This part alone closes an empty 4U space at the front of a 19-inch rack against returning warm air. Sizes are from the middle of its front face: x across, z up, y rearward.

- Outline by the rack standard: 482.6 mm wide, 177.0 mm high; with any finish it must stay inside a space 177.8 mm high.
- It bears on the fronts of two posts, whose inner edges are at x = ±225 mm. Between them the space behind is free to y = 10 mm.
- M6 screws enter the posts at x = ±232.55 mm, z = ±82.55 mm. Each may be 1 mm out in x.
- A palm pushes rearward with 50 N at the middle: sag 3 mm at most, no lasting bend.
- At most 1% of the opening between the posts may stay open.
- Mass 1 kg at most.
- Dry indoor air; hands and cables touch the edges.
- 3,000 a year, at low cost, without dedicated tools.

Stiffness within 1 kg decides the shape. Flat steel stiff enough weighs over 1.4 kg. I fold 1.2 mm DC01 sheet into a shallow channel instead, with a flange 7.5 mm deep overall along the top and bottom. As a beam resting on the posts it sags about 1.7 mm at 50 N, reaches 137 MPa against a usual yield of 200, and weighs 0.85 kg before coating. Under a palm the face also dishes between the flanges, by up to 0.8 mm as a plate held at its edges (0.0168 × 50 N × 177² / 33,200 N·mm). The middle thus sinks about 2.5 mm in all, within the 3 mm allowed.

The flanges are 435 mm long and pass between the posts with 7.5 mm to spare at each end. Beyond them the face stays flat as ears that bear on the posts. A notch 3 mm square at each flange end reaches 0.6 mm past the bend, so folding doesn't tear the ear.

Slots of 12 × 7 mm give an M6 screw 3 mm each way in x before coating. Clipped corners, 2 mm on the ears and 1 mm on the flanges, remove the points. Shearing and punching leave burrs that can cut hands and cables, so all edges are deburred on the flat blank, broken by about 0.2 mm. Once folded, the panel is powder coated against rust, about 0.08 mm thick. The coat brings the height to 177.2 mm, inside the 177.8 mm space, leaves the slots 6.8 mm wide for the M6 screws, and adds about 0.02 kg, which makes 0.87 kg in all. Shearing, stock punches and two press-brake strokes make it without a dedicated die.

The model, in CadQuery:

```python
"""Panel. The origin is the middle of the front face; the flanges point to +y."""

import cadquery as cq

UNITS = 4
UNIT = 44.45
PANEL_GAP = 0.8                # to the neighbouring panel
HOLE_INSET = 6.35              # from a unit boundary to the nearest hole in the post
WIDTH = 482.6
HEIGHT = UNITS * UNIT - PANEL_GAP
SLOT_PITCH_X = 465.1
SLOT_PITCH_Z = UNITS * UNIT - 2 * HOLE_INSET
SLOT_LENGTH = 12
SLOT_WIDTH = 7                 # passes an M6 screw when coated
THICKNESS = 1.2
BEND_RADIUS = THICKNESS        # inside
OUTER_RADIUS = BEND_RADIUS + THICKNESS
DEPTH = 7.5                    # from the face to the flanges' edges
FLANGE_LENGTH = 435            # passes the 450 between the posts
FLANGE_CHAMFER = 1
EAR_CHAMFER = 2
RELIEF_WIDTH = 3
RELIEF_DEPTH = OUTER_RADIUS + THICKNESS / 2

# Face and flanges: a shallow channel; the second flange is like the first
inside = (
    cq.Workplane("XY", origin=(0, THICKNESS, 0))
    .box(FLANGE_LENGTH, DEPTH, HEIGHT - 2 * THICKNESS, centered=(True, False, True))
    .edges("|X and <Y").fillet(BEND_RADIUS)
)
panel = (
    cq.Workplane("XY")
    .box(FLANGE_LENGTH, DEPTH, HEIGHT, centered=(True, False, True))
    .edges("|X and <Y").fillet(OUTER_RADIUS)
    .cut(inside)
    .edges("|Z and >Y").chamfer(FLANGE_CHAMFER)
)

# Ears, which lie on the rack's posts
ears = (
    cq.Sketch()
    .rect(WIDTH, HEIGHT)
    .vertices().chamfer(EAR_CHAMFER)
    .reset()
    .rect(FLANGE_LENGTH, HEIGHT, mode="s")
    # A bend relief at each end of each flange
    .rarray(FLANGE_LENGTH + RELIEF_WIDTH, HEIGHT - RELIEF_DEPTH, 2, 2)
    .rect(RELIEF_WIDTH, RELIEF_DEPTH, mode="s")
    .reset()
    # Screw slots, over the lowest and highest holes of the space
    .rarray(SLOT_PITCH_X, SLOT_PITCH_Z, 2, 2)
    .slot(SLOT_LENGTH - SLOT_WIDTH, SLOT_WIDTH, mode="s")
    .reset()
)
panel = panel.union(cq.Workplane("XZ").placeSketch(ears).extrude(-THICKNESS))

# Not drawn: all edges are broken by about 0.2, then powder coated about 0.08 thick
result = panel
```
